Each pole of a hand-operated 12 kV load-break switch has a pair of blades that grip a 6 mm hinge tongue and a 6 mm jaw, and this blade of the pair must also part last and draw the arc at 630 A. With the blade upright and heights taken from the hinge axis, M8 shoulder screws with 200 N springs enter from the partner's side at 0 and 300 mm, a 12 mm tie rod passes at 85 mm, and the jaw stands from 320 to 360 mm with its front edge 15 mm ahead of the hinge line. Above the jaw an arcing horn reaches 8° forward inside a chute that begins at a radius of 358 mm, ends at 390 mm and leaves 9 mm beside the horn; the blade swings 38° forward to open, and 240 are needed a year.

The main contact should be clear before the arc starts, so I give the blade a body for the jaw and a narrow tip for the horn. The body is 30 mm wide and ends at a radius of 355 mm, 3 mm short of the chute. The tip is 16 mm wide and runs on to 387 mm, 3 mm under the roof. It lies along the rear edge, which leaves last: the body clears the jaw after about 5° and the tip leaves the horn at about 10°.

The outline is laser-cut from 8 mm copper. That thickness leaves 1 mm of play in the chute and gives the M8 screws 8 / 1.25 = 6.4 turns of thread, so no nuts are needed. A 20° bevel, 4 mm wide, is milled along the rear edge of the contact face to lead the pair onto the jaw.

The part in OpenSCAD (millimetres):

```openscad
// Arcing blade, upright, with its rear edge toward +y.
// The origin lies midway between hinge and jaw: the hinge axis is at z = -170.

$fn = 96;

INSULATOR_ROW = 210;
TONGUE_DOWN = 40;
JAW_Z = INSULATOR_ROW - TONGUE_DOWN;
BLADE_W = 30;
BLADE_T = 5;
ARCING_BLADE_T = 8;
TIE_UP = 85;
BLADE_SCREWS = [-JAW_Z, JAW_Z - 40];
CHUTE_RS = [358, 390, 404];
TIE_HOLE = 12.1;
BLADE_THREAD = 8;
ARC_TIP = [16, 60];
BLADE_BEVEL = 4;
BLADE_BEVEL_ANGLE = 20;  // leads a pair of blades onto its jaw
eps = 0.01;

// Upright slot, w wide and h high overall
module oblong(w, h) {
    hull()
        for (side = [-1, 1])
            translate([0, side * (h - w) / 2])
                circle(d = w);
}

// The arcing blade of a pair is tapped for both screws, and its tip runs in the chute.
module blade_blank() {
    translate([BLADE_T / 2 - ARCING_BLADE_T, 0, 0])
        rotate([90, 0, 90])
            linear_extrude(ARCING_BLADE_T)
                difference() {
                    union() {
                        oblong(BLADE_W, 2 * JAW_Z + BLADE_W);
                        translate([(BLADE_W - ARC_TIP[0]) / 2, CHUTE_RS[1] - 3 - JAW_Z - ARC_TIP[1] / 2])
                            oblong(ARC_TIP[0], ARC_TIP[1]);
                    }
                    for (z = BLADE_SCREWS)
                        translate([0, z])
                            circle(d = BLADE_THREAD);
                    translate([0, TIE_UP - JAW_Z])
                        circle(d = TIE_HOLE);
                }
}

// Wedge along the blade's edge, its slope drawn out past both faces
module bevel() {
    slope = tan(BLADE_BEVEL_ANGLE);
    depth = BLADE_BEVEL * slope;
    linear_extrude(3 * JAW_Z, center = true)
        translate([BLADE_T / 2, BLADE_W / 2])
            polygon([
                [eps * slope, -BLADE_BEVEL - eps],
                [eps * slope, eps],
                [-depth - eps * slope, eps]
            ]);
}

difference() {
    blade_blank();
    bevel();
}
```
